- Guides a cable bundle through a hollow robot joint, keeps it off the fast motor shaft and turns the output encoder. 40 a year.
- Datum: floor of a recess in the reducer's output, z into the joint.
- Recess: Ø50, with three M3 threads on a 41 mm circle at 105°, 225° and 345°. The next part ends 2.7 mm above its floor.
- Behind the recess the tube passes a Ø23 hole, then the motor shaft's Ø24 bore, which ends at z 110.3.
- Encoder ring: bore Ø22, from z 110.9 to 121.3, held by one M2.5 set screw at 0.1 Nm. A bearing on the ring's hub supports this end.
- Bundle up to Ø10, whose plugs must also pass.
- The tube turns at up to 150°/s, the shaft round it at about 3,000 rpm. Loads are only drag and cable twist.

Between a 24 mm spinning bore and the plugs inside there is little room, so the wall must be thin and run true. That makes it a turned part: 6061-T6 bar, drilled through at 19 mm, with the flange holes drilled in a jig.

The body is 22.96 mm across. It slides through the output's 23 mm hole and leaves 0.5 mm all round inside the shaft. Its wall is 2 mm.

At the far end the diameter steps down to 21.98 mm for the encoder ring, which sits against the shoulder at z 110.9. The shoulder fixes the ring's place along the tube; the set screw alone keeps it from turning. At 0.1 Nm it presses with about 200 N, which holds some 0.6 Nm by friction. That is far above the small bearing's drag, so the 1.5 mm wall is spared a higher torque.

The flange fills the 50 mm recess and centres the tube. At 2.5 mm thick it stays 0.2 mm clear of the next part, and countersunk M3 screws keep the heads flush with its face.

Two kinds of edge can't stay sharp. The bundle twists and its plugs pass at both ends of the bore, where a sharp edge would chafe them: these are rounded to 0.5 mm. The flange's rear rim enters the recess with only 0.02 mm of play and must seat in its corner. If a turning tool has left a radius of 0.4 mm there, a sharp rim would stand some 0.3 mm off the floor, more than the 0.2 mm to the next part. A 0.5 mm chamfer clears that radius and leads the flange in; the other 2 mm of the rim centre the tube.

The part in CadQuery (millimetres):

```python
"""Large cable tube. z = 0 is the housing's mouth; the brief's datum, the recess floor, lies at z 8.7."""

import math
import cadquery as cq

CLEAR = {3: 3.4}
COUNTERSINK = {3: 6.8}
LEAD = 0.5  # lead-in chamfer
SLIP, CLOSE = 0.04, 0.02  # come off every spigot and shaft that slides into its seat, and off those that centre a gear or a bearing

BEARING_WIDE = 7
HEAD_STANDOFF = 10
HEAD_THICK = 2
TUBE_BEARING = (25, 32, 4)
TUBE_FLANGE, TUBE_RIM, TUBE_SCREW_IN, TUBE_SCREWS = 2.5, 14, 4.5, (105, 225, 345)  # the cable tube's flange in the reducer's output

face_z, gear_long, stator_long, brake_long = 4, 37, 28, 18
tube_d, tube_bore = 22, 19

plate_z = face_z + gear_long
sleeve_z = plate_z + 5
stator_z = sleeve_z + BEARING_WIDE + 1
wall_z = stator_z + stator_long + 3
brake_z = wall_z + 10
rear_z = brake_z + brake_long
head_z = rear_z + HEAD_STANDOFF
steady_z = head_z + HEAD_THICK
tube_z, recess_d = face_z + 2.2, tube_d + 2 * TUBE_RIM
tube_end = steady_z + 1 + TUBE_BEARING[2]


def ring(radius, angles):
    return [(radius * math.cos(math.radians(a)), radius * math.sin(math.radians(a))) for a in angles]


# Its flange is screwed into the reducer's output; the encoder ring sits against the shoulder at its far end.
flange, body, seat, way = (recess_d - CLOSE) / 2, (tube_d + 1 - SLIP) / 2, (tube_d - CLOSE) / 2, tube_bore / 2

tube = (
    cq.Workplane("XZ")
    .polyline([
        (flange, tube_z),
        (flange, tube_z + TUBE_FLANGE - LEAD),
        (flange - LEAD, tube_z + TUBE_FLANGE),
        (body, tube_z + TUBE_FLANGE),
        (body, rear_z + 6.6),
        (seat, rear_z + 6.6),
        (seat, tube_end - 0.3),
        (seat - 0.3, tube_end),
        (way, tube_end),
        (way, tube_z),
    ])
    .close()
    .revolve(360, (0, 0, 0), (0, 1, 0))
)

# both ends of the bore, for the bundle and its plugs
tube = tube.edges("%CIRCLE").edges(cq.selectors.RadiusNthSelector(0)).fillet(0.5)

# countersunk from the flange's front, where y runs the other way
front = cq.Workplane(cq.Plane(origin=(0, 0, tube_z), xDir=(1, 0, 0), normal=(0, 0, -1)))
tube_screws = ring(recess_d / 2 - TUBE_SCREW_IN, TUBE_SCREWS)
tube = (
    tube.copyWorkplane(front)
    .pushPoints([(x, -y) for x, y in tube_screws])
    .cskHole(CLEAR[3], COUNTERSINK[3], 90)
)

result = tube
```
